- Left wall of a marking rover's welded hull, which also carries the sprayer's arm; 100 a year.
- Datum: road under the axle's middle; mm, behind and up.
- Outer face: 157 left, closing in 3.5° towards the tail.
- Floor: 3 thick, underside 160.3 high as far as 250, then ramping to 281 at 350; edge tabs at 60 to 90 and 170 to 200.
- Front wall: leans forward 38° from the floor's front corner, 12 ahead.
- Drive tube under the floor: rear face at 30.3; must sit square.
- Tail beam: from 365, top 321 up.
- Tail wall: at 610 by the beam, at 553 from 404 up.
- Deck underside: 346 up at 157 ahead, 421 up at 553.
- Sprayer foot: centre at 10, 298 up; M5 screws at ±28, ±20; 4 mm dowels at ±28.
- M16 socket: 72 ahead, 274 up.
- The hull must breathe near the tail, through a foam strip of 55 x 10 x 3 glued inside this wall, on top of the beam, to keep spray out. Outdoors, wet.

The wall is flat and welded along its edges, so I laser-cut it from 1.5 mm 5052 sheet, which welds well and stands the weather. The cut outline does part of the jig's work, though the hull is still stitch-welded in a jig. Two notches take the floor's tabs, and a lug 6 mm deep hangs behind the drive tube and, with its twin on the right wall, sets it square. Its play is 0.1 mm at the outer face, but the cut is square to the slanting sheet, so only 0.02 mm is left at the inner edge.

To spare the thin sheet the sprayer's moment, the screws pass through 5.5 mm holes to a thicker plate inside. The dowel holes are 4.5 mm: the dowels must locate the foot on that plate, and the sheet should not fight them. The socket gets a 16.2 mm hole.

A notch of 45 x 2.5 mm above the tail beam lets the hull breathe. The plate is too large to tumble, so its cut edges are broken by brushing, 0.25 mm, before the welded hull is powder-coated.

The part in CadQuery (millimetres):

```python
"""Left side, drawn flat: x runs along the sheet towards the tail, y up from the road, z out of the hull.

The outer face lies at z = 0, and the origin is 157 mm left of the brief's datum.
"""

from math import cos, radians, tan
import cadquery as cq

PLATE = 3
SHEET = 1.5
SKIN = 1
EDGE_BREAK = 0.25  # brushed onto the open cut edges of pieces too large to tumble
CLEAR = {3: 3.4, 4: 4.5, 5: 5.5, 6: 6.6, 8: 9, 10: 11}
TYRE_D = 260
AXLE_Z = TYRE_D / 2
TUBE_W, TUBE_PLAY = 60, 0.3  # the drive tube's middle lies this far behind the axle and above it
HALF_W, TAPER = 157, 3.5
ROOF_Z, ROOF_RISE, ROOF_HALF, FACET = 408.5, 4, 89, 30
COVER_GAP = 3.5
DECK_DROP = SKIN + COVER_GAP
FLOOR_Z = AXLE_Z + TUBE_PLAY + TUBE_W / 2
FLOOR_END, RAMP_END, TAIL_Z = 250, 350, 281  # floor and ramp
FLOOR_TABS, TAB_PLAY = ((60, 90), (170, 200)), 0.1  # locate the sides on the floor for welding
TUBE_LUG = (14, 6)  # on each side, sets the drive tube square for welding
BEAM_H = 40
BEAM_FROM = 365
BEAM_TOP = TAIL_Z + BEAM_H
TAIL_FOOT, TAIL_Y, TAIL_KNEE = 610, 553, 404
VENT = (415, 460, 2.5)
CROSS_Y = 10
CROSS_Z = 298
NOSE_Y, NOSE_Z, LEAN = -205, 407, 38
DOWEL_D = 4


def half_width(y):
    return HALF_W - y * tan(radians(TAPER))


def nose_y(z):
    return NOSE_Y + (NOSE_Z - z) * tan(radians(LEAN))


def on_side(y, z):
    """On the side plate's outer face, drawn flat."""
    return (y / cos(radians(TAPER)), z, 0)


def roof_z(x, y, drop=0):
    """Height of the roof's sloping facet, or of the surface that lies drop under it."""
    fall = (x - ROOF_HALF) * tan(radians(FACET)) + drop / cos(radians(FACET))
    return ROOF_Z + y * tan(radians(ROOF_RISE)) - fall / cos(radians(ROOF_RISE))


front, (vent0, vent1, vent_h) = -157, VENT
eaves = [(y, roof_z(half_width(y) - SHEET, y, DECK_DROP + SHEET)) for y in (TAIL_Y, front)]
lip = NOSE_Z - (front - 0.2 - NOSE_Y) / tan(radians(LEAN))
behind, (lug_l, lug_h) = TUBE_PLAY + TUBE_W / 2 + TAB_PLAY, TUBE_LUG
lug = [(behind, FLOOR_Z), (behind, FLOOR_Z - lug_h, 1), (behind + lug_l - lug_h, FLOOR_Z - lug_h, 2), (behind + lug_l, FLOOR_Z)]
notches = [corner for y0, y1 in FLOOR_TABS for corner in ((y0, FLOOR_Z), (y0, FLOOR_Z + PLATE), (y1, FLOOR_Z + PLATE), (y1, FLOOR_Z))]
# (y, z) corners; a third number rounds that corner
corners = [(front, lip), (nose_y(FLOOR_Z) + 0.2, FLOOR_Z, 7), *lug, *notches, (FLOOR_END, FLOOR_Z, 7), (RAMP_END, TAIL_Z, 4), (BEAM_FROM, TAIL_Z), (BEAM_FROM, BEAM_TOP),
           (vent0, BEAM_TOP), (vent0, BEAM_TOP + vent_h), (vent1, BEAM_TOP + vent_h), (vent1, BEAM_TOP), (TAIL_FOOT, BEAM_TOP), (TAIL_Y, TAIL_KNEE), *eaves]

plate = cq.Workplane("XY").polyline([on_side(*c[:2])[:2] for c in corners]).close().extrude(-SHEET)
for y, z, radius in (c for c in corners if len(c) > 2):
    x, up, _ = on_side(y, z)
    plate = plate.edges("|Z").edges(cq.selectors.NearestToPointSelector((x, up, -SHEET / 2))).fillet(radius)

plate = plate.faces("|Z").edges().chamfer(EDGE_BREAK)

SPRAY_SOCKET = on_side(-72, 274)
FOOT = on_side(CROSS_Y, CROSS_Z)

result = (
    plate
    .faces(">Z").workplane(origin=FOOT).rarray(56, 40, 2, 2).hole(CLEAR[5])
    .faces(">Z").workplane(origin=FOOT).pushPoints([(-28, 0), (28, 0)]).hole(CLEAR[DOWEL_D])
    .faces(">Z").workplane(origin=SPRAY_SOCKET).hole(16.2)
)
```
